This part carries the magnets of a six-pole servo rotor and closes their flux. Lengths are measured from the shaft collar against which it stands.

- Shaft seat 14.025 mm, press fit
- Stator iron from 2 to 20.9 mm, bore 30 mm
- Six magnets, flat below, 10.5 mm wide, 18.9 mm long and 3.3 mm thick at the crown; they must lie exactly under the stator iron and be located for gluing
- A 0.3 mm band goes round the magnets, and 0.4 mm of air must remain
- 1.47 Nm peak torque, 8,000 rpm
- Metal must be available at both ends for balancing by drilling
- 8,000 a year

Stator, air, band and magnet fix the seat: 15 - 0.4 - 0.3 - 3.3 = 11 mm from the axis, so the six flats measure 22 mm across.

The magnets need locating sideways and lengthwise. Ribs between the flats stand about 0.6 mm up their sides, with 0.1 mm of total play for glue. In front a full round land, 25.5 mm across and 2 mm thick, stops them level with the stator iron. The seats are open at the rear, so the magnets slide in from there. The core runs 2 mm past them, which gives metal to drill at both ends.

Flats, ribs and land all form along one pressing direction, so soft magnetic iron powder is pressed and sintered to shape; only the bore is ground for its press fit. Short chamfers at the bore's mouths lead the shaft in.

The part in build123d (millimetres):

```python
"""Rotor core. Each magnet lies on a flat between two ribs, against the front land."""

from build123d import *

SMALL_CHAMFER = 0.3
SHEET_T = 0.35
SHEETS = 54
STACK_L = SHEET_T * SHEETS
CORE_SEAT = 14
POLES, CORE_D, CORE_AF, CORE_LAND, GLUE_PLAY = 6, 25.5, 22, 2, 0.1  # the land at each end is drilled to balance the rotor
MAGNET_W = 10.5
MAGNET_T = 3.3
PUNCH_LAND = 0.2  # flat at the foot of a chamfer that is pressed in powder
CORE_L = STACK_L + 2 * CORE_LAND


def half_section(points, rounded=(), radius=0):
    """A sketch to revolve about z, from (radius, z) corners."""
    with BuildSketch(Plane.XZ) as section:
        with BuildLine():
            Polyline(*points, close=True)
        make_face()
        if rounded:
            fillet([section.vertices().sort_by_distance(corner)[0] for corner in rounded], radius)
    return section.sketch


def ring(outside, inside, z=0):
    with BuildSketch(Plane.XY.offset(z)) as sketch:
        Circle(outside / 2)
        Circle(inside / 2, mode=Mode.SUBTRACT)
    return sketch.sketch


def pressed_lead_in(bore, z, way):
    """Half section of the chamfer that a powder punch leaves at a bore's mouth; way points into the piece."""
    foot, deep = bore / 2 + PUNCH_LAND / 2, z + way * SMALL_CHAMFER
    return half_section([(0, z), (foot + SMALL_CHAMFER, z), (foot, deep), (0, deep)])


bore = CORE_SEAT

with BuildPart() as core:
    extrude(ring(CORE_D, bore), CORE_L)
    with BuildSketch(Plane.XY.offset(CORE_LAND)), PolarLocations(CORE_AF / 2, POLES):
        Rectangle(MAGNET_T, MAGNET_W + GLUE_PLAY, align=(Align.MIN, Align.CENTER))
    extrude(amount=CORE_L, mode=Mode.SUBTRACT)
    for z, way in ((0, 1), (CORE_L, -1)):
        revolve(pressed_lead_in(CORE_SEAT, z, way), mode=Mode.SUBTRACT)

result = core.part
```
